Outdoors on a transformer's cover, a hand lever turns a vertical spindle through the knob you are to design. Measured up from the cover, the spindle is 13.92 mm across and ends at 70, with a 5 mm cross hole at 60 that lies 1.2 mm off its axis; a spring pin 50 mm long goes through it. The spindle leaves a fixed neck 30 mm across whose top is at 45, and the knob rests on that top, carries the spindle and earths it through the neck. A fixed plate below reaches up to 31.4. A steel lever 26 mm wide and 9.5 mm thick will be welded to one side of the knob's foot and brings 10 N m. It points square to the cross hole, toward the side on which that hole lies off the axis. Rain must stay out of the neck. The run is 150 a year.

The lever is welded on, so the knob is plain S235, turned from bar, and painted after welding. The recess, the bore and the cross hole are masked, and greased instead: 0.05 mm of paint on the bore's wall would take 0.1 mm from a fit that has 0.08 mm of play, and paint on the recess's floor would part the spindle from earth. It is 55 mm across and runs from 33 to 80, which leaves 1.6 mm over the fixed plate.

A 32 mm recess goes up to 45. Its floor rests on the neck, and the skirt round it covers the neck's top 12 mm with 1 mm of play, so rain drips off outside the joint. The 14 mm spindle bore is blind: it ends at 71, and 5.5 mm of solid steel over the drill point keeps water out from above.

The 5 mm cross hole goes right through at 60, 1.2 mm off the axis like the spindle's, so the lever fits in one position only. The 50 mm pin ends inside the 55 mm body and can't catch a hand. The upper edge is rounded to 6 mm. The pin's ends need grease against rain.

The part in FreeCAD (millimetres):

```python
"""Tap knob. It rests on the housing's neck, and its skirt keeps the rain off."""

import FreeCAD as App
import Part
from FreeCAD import Vector
from math import radians, tan

DRILL_POINT = 140
LEVER_TURN = 15
TAP_NECK_TOP = 45
TAP_SPINDLE = 14
REAMED = 0.5
CROSS_PIN = 5
PIN_OFFSET = 1.2
KNOB_PIN_Z = 60
KNOB_D, KNOB_FOOT, KNOB_TOP, KNOB_ROUND, KNOB_SKIRT, KNOB_BORE_TOP = 55, 33, 80, 6, 32, 71


def point_length(d, angle=DRILL_POINT):
    return d / 2 / tan(radians(angle / 2))


def drilled(d, depth, angle=DRILL_POINT):
    """A blind hole, down from z = 0."""
    down = Vector(0, 0, -1)
    hole = Part.makeCylinder(d / 2, depth, Vector(0, 0, 0), down)
    point = Part.makeCone(d / 2, 0, point_length(d, angle), Vector(0, 0, -depth), down)
    return hole.fuse(point)


KNOB_PIN = App.Placement(Vector(0, 0, 0), App.Rotation(Vector(0, 0, 1), LEVER_TURN)) * App.Placement(
    Vector(PIN_OFFSET, 0, KNOB_PIN_Z), App.Rotation(Vector(1, 0, 0), 90)
)  # the pin lies along this placement's z, square to the lever, which points LEVER_TURN degrees from +x

foot = Vector(0, 0, KNOB_FOOT)
part = Part.makeCylinder(KNOB_D / 2, KNOB_TOP - KNOB_FOOT, foot)
part = part.makeFillet(KNOB_ROUND, [e for e in part.Edges if e.CenterOfMass.z > KNOB_TOP - 0.01])
part = part.cut(Part.makeCylinder(KNOB_SKIRT / 2, TAP_NECK_TOP - KNOB_FOOT, foot))
part = part.cut(Part.makeCylinder(TAP_SPINDLE / 2, KNOB_BORE_TOP - KNOB_FOOT, foot))
bore = drilled(TAP_SPINDLE - REAMED, KNOB_BORE_TOP - KNOB_FOOT + 1)
part = part.cut(bore.rotated(Vector(0, 0, 0), Vector(1, 0, 0), 180).translated(foot))

pin = Part.makeCylinder(CROSS_PIN / 2, KNOB_D, Vector(0, 0, -KNOB_D / 2))
part = part.cut(pin.transformed(KNOB_PIN.toMatrix()))

result = part.removeSplitter()
Part.show(result)
```
